Above an ice cream kiosk stands a lit rainbow that should seem to float. Design what its three light strips are stuck to.

Datum: the rainbow's centre, seen from the front, x right and y up. The strips are 12 × 12 mm, bent to radii of 163, 141 and 119 mm, and run from 27° to 195°. Each has a 3 mm lead leaving to the rear at 190°. Together they weigh 180 g. The piece stands behind a 2 mm steel header. M4 screws pass through both, at (-36, -140), (111, -60) and (-33, -262), into signs in front. Leads for those signs pass at (26, -65) and (72, -232) in 8 mm bushes. The header's foot lies at y = -328.

Both ends of the rainbow should rest in clouds. Indoors, dusted now and then; 300 a year.

To make the strips float, the backing is clear acrylic. It is a flat 5 mm sheet, laser cut, which gives the free outline without a tool and leaves the edges clear.

A disc of 177 mm radius carries the arcs, 8 mm beyond the outer strip. Seven round lobes of 32 to 38 mm radius make the clouds at the rainbow's ends. Below, the sheet runs down behind the header to y = -323, 5 mm above its foot, so that it takes in all three screws. The lowest one is 262 mm under the centre and steadies the tall shape.

The screw holes are 4.5 mm. Three 5 mm holes at 190°, one behind each strip, take the leads straight to the rear, and two 8 mm holes take the bushes for the signs in front.

CAD program (CadQuery, mm):

```python
"""Rainbow backing, seen from the front. x counts from the kiosk's middle and y from the floor, so the rainbow's centre lies at RAINBOW_AT; z = 0 is the rear face."""

import math
import cadquery as cq

LEAD_HOLE = 8
ICE_AT = (-343, 1975)
ICE_SCREWS = [(-62, -75), (85, 5)]
ICE_BARS = [(0, 0, 20)]
CREAM_AT = (-172, 1808)
CREAM_SCREWS = [(-230, -30), (0, -30), (230, -30)]
CREAM_BARS = [(-125, 0, 0), (125, 0, 0)]
CLEAR_T = 5
RAINBOW_AT = (-369, 2040)
RAINBOW_R = (163, 141, 119)
RAINBOW_ARC = (27, 195)
CLEARANCE = {3: 3.4, 4: 4.5, 5: 5.5, 6: 6.6, 8: 9}


def shift(at, points):
    return [(at[0] + p[0], at[1] + p[1]) for p in points]


def polar(radius, angles):
    return [(radius * math.cos(math.radians(a)), radius * math.sin(math.radians(a))) for a in angles]


BACKING_SCREWS = shift(ICE_AT, ICE_SCREWS) + shift(CREAM_AT, CREAM_SCREWS[:1])
RAINBOW_LEADS = [shift(RAINBOW_AT, polar(r, [RAINBOW_ARC[1] - 5]))[0] for r in RAINBOW_R]

clouds = [(-535, 1905, 32), (-520, 1952, 35), (-488, 1878, 38), (-165, 2088, 36), (-148, 2040, 34), (-162, 1990, 36), (-212, 2090, 35)]

# Lobes run together
lobes = cq.Workplane("XY").moveTo(*RAINBOW_AT).circle(177).extrude(CLEAR_T)
lobes = lobes.union(
    cq.Workplane("XY")
    .polyline([(-410, 1727), (-215, 1727), (-195, 1980), (-500, 1930)])
    .close()
    .offset2D(10, "arc")
    .extrude(CLEAR_T)
)
for x, y, r in clouds:
    lobes = lobes.union(cq.Workplane("XY").moveTo(x, y).circle(r).extrude(CLEAR_T))

# Only the outer rim counts: the gaps enclosed between the lobes are filled
rim = lobes.faces("<Z").val().outerWire()

result = (
    cq.Workplane("XY")
    .add(rim)
    .toPending()
    .extrude(CLEAR_T)
    .pushPoints(BACKING_SCREWS)
    .circle(CLEARANCE[4] / 2)
    .cutBlind(CLEAR_T)
    .pushPoints(RAINBOW_LEADS)
    .circle(5 / 2)
    .cutBlind(CLEAR_T)
    .pushPoints(shift(ICE_AT, ICE_BARS) + shift(CREAM_AT, CREAM_BARS[:1]))
    .circle(LEAD_HOLE / 2)
    .cutBlind(CLEAR_T)
)
```
